Hand-turned ring that locks a drone's folding arm. z runs outward along the arm; z = 0 is the ring's inner end when locked.

- It clamps two half cones, one fixed and one on the arm: together 36.4 mm across at z = 0, 6 degrees a side, 10 mm long. The arm's half ends at z = 10.2. The fixed part has a face at z = -0.9, which the ring must not reach.
- The arm has an M33 x 2 male thread from z = 13.2 to 24.5, then a 28.4 mm waist to z = 40, then 30.2 mm with an O-ring at z = 42.
- To unlock, it moves 11 mm outward. It must not come off the thread.
- Its inner end pushes a 2.4 mm switch plunger at radius 20.6.
- The arm brings 30 N m of bending across the joint.
- Turned by hand, with wet gloves too. Play must not change with rain.
- 8,000 a year.

The ring has to pull two half cones into one, so its own cone and thread must be true to each other. I mould the blank in glass-filled PBT, which takes up hardly any water, and turn cone and thread in one chucking. The mould leaves 0.15 mm on the cone for that.

The cone runs to z = 10.8, a little longer than its seat, so the ring can go 0.6 mm further as the faces wear. The thread follows directly, to z = 26. Beyond it the bore is 30.8 mm, which slides over the arm's 30.2 mm end and lets the O-ring brake the ring.

Outside it is 41.4 mm across, so its end face reaches the switch plunger. Sixteen flutes about 1 mm deep give gloves a grip.

An M3 hole between two flutes, at z = 27.5, takes a screw whose tip runs in the waist. It meets the waist's end after 11 mm and keeps the ring on its thread.

CAD program (build123d, mm):

```python
"""Lock sleeve."""

import math
from functools import cache
from typing import NamedTuple
from build123d import *

DRAFT = 1
THREAD_PITCH = {2: 0.4, 2.5: 0.45, 3: 0.5, 4: 0.7, 5: 0.8}
SEAT_R, SEAT_LENGTH, SEAT_ANGLE = 18.2, 10, 6  # the split cone under the sleeve
TAKE_UP = 0.6  # the sleeve can go so much further: the turned cones scatter by 0.04, which is 0.2 of travel, and the rest is for wear
LOCK_THREAD = 33
LOCK_PITCH = 2
WAIST_D = 28.4
STOP_SCREW = (27.5, 5)
SLEEVE_R, SLEEVE_LENGTH, SLEEVE_NOSE, SLEEVE_THREAD_END, FLUTES = 20.7, 44, (32, 16.8), 26, 16
SLEEVE_CONE = SEAT_LENGTH + 0.2 + TAKE_UP


def sin(degrees):
    return math.sin(math.radians(degrees))


def cos(degrees):
    return math.cos(math.radians(degrees))


def tan(degrees):
    return math.tan(math.radians(degrees))


def circle(count, diameter, first=0):
    return [(diameter / 2 * cos(first + 360 * k / count), diameter / 2 * sin(first + 360 * k / count)) for k in range(count)]


def outline(plane, corners):
    """A face through corners (x, y) or (x, y, radius)."""
    points, ends = [Vector(c[0], c[1]) for c in corners], []
    for k, corner in enumerate(corners):
        here, radius = points[k], corner[2] if len(corner) > 2 else 0
        back, on = (points[k - 1] - here).normalized(), (points[(k + 1) % len(points)] - here).normalized()
        half = back.get_angle(on) / 2
        ends.append((here + back * radius / tan(half), here + (back + on).normalized() * (radius / sin(half) - radius), here + on * radius / tan(half)) if radius else (here,))
    edges = []
    for k, end in enumerate(ends):
        if len(end) == 3:
            edges.append(Edge.make_three_point_arc(*end))
        edges.append(Edge.make_line(end[-1], ends[(k + 1) % len(ends)][0]))
    return plane.location * Face(Wire(edges))


def peg(place, diameter, height, draft=DRAFT):
    """A round boss or core pin that narrows by the draft as it leaves the place."""
    plane = Plane(place if height > 0 else place * Rot(180, 0, 0))
    if not draft:
        return Solid.make_cylinder(diameter / 2, abs(height), plane)
    return Solid.make_cone(diameter / 2, diameter / 2 - abs(height) * tan(draft), abs(height), plane)


def turned(profile, place=Location()):
    """The solid of a profile of (radius, z) about the place's z."""
    return place * Solid.revolve(outline(Plane.XZ, profile), 360, Axis.Z)


class Bore(NamedTuple):
    """A hole that is drilled after forming; it runs down the place's -z."""

    place: Location
    d: float
    depth: float
    finish: str = "drill"  # or "ream", "blind ream", "tap", "blind tap", or "seat", which ends in the drill's point


def bored(hole):
    radius, depth = hole.d / 2, hole.depth
    if hole.finish == "seat":
        return turned([(0, 0), (radius, 0), (radius, -depth), (0, -depth - radius / tan(59))], hole.place)
    if "blind" not in hole.finish:
        return peg(hole.place, hole.d, -depth, 0)
    if hole.finish == "blind ream":
        core, depth, floor = radius - 0.1, depth + 1.5, depth + 2
    else:
        core, floor = radius - THREAD_PITCH[hole.d] / 2, depth + 3 * THREAD_PITCH[hole.d]
    return turned([(0, 0), (radius, 0), (radius, -depth), (core, -depth), (core, -floor), (0, -floor - core / tan(59))], hole.place)


def seat_radius(x):
    return SEAT_R - x * tan(SEAT_ANGLE)


def stop_screw_place():
    """Between two flutes; the screw's tip runs in the arm's waist and keeps the sleeve on its thread."""
    return Rot(0, 0, 180 / FLUTES) * Pos(WAIST_D / 2 + 0.15 + STOP_SCREW[1], 0, STOP_SCREW[0]) * Rot(0, 90, 0)


def sleeve_bores():
    return [Bore(stop_screw_place() * Pos(0, 0, 2), 3, 7, "tap")]


@cache
def make_lock_sleeve(stock=0):
    """Its cone and thread are turned in one chucking, in a plastic that doesn't swell."""
    nose, tip = SLEEVE_NOSE
    minor, mouth = LOCK_THREAD / 2 - 0.55 * LOCK_PITCH, SLEEVE_CONE
    inside = [(minor, SLEEVE_LENGTH), (minor, SLEEVE_THREAD_END), (LOCK_THREAD / 2, SLEEVE_THREAD_END), (LOCK_THREAD / 2, mouth)]
    if stock:
        inside = [(minor - stock - 0.35, SLEEVE_LENGTH), (minor - stock, mouth)]
    with BuildPart() as sleeve:
        revolve(outline(Plane.XZ, [(SEAT_R - stock, 0), (SLEEVE_R, 0), (SLEEVE_R - 0.4, nose + 2, 6), (tip, SLEEVE_LENGTH), *inside, (seat_radius(mouth) - stock, mouth)]), Axis.Z)
        add([peg(Pos(x, y, 7), 5, SLEEVE_LENGTH, -0.6) for x, y in circle(FLUTES, 2 * SLEEVE_R + 2.9)], mode=Mode.SUBTRACT)
        if not stock:
            add([bored(hole) for hole in sleeve_bores()], mode=Mode.SUBTRACT)
    return sleeve.part


result = make_lock_sleeve()
```
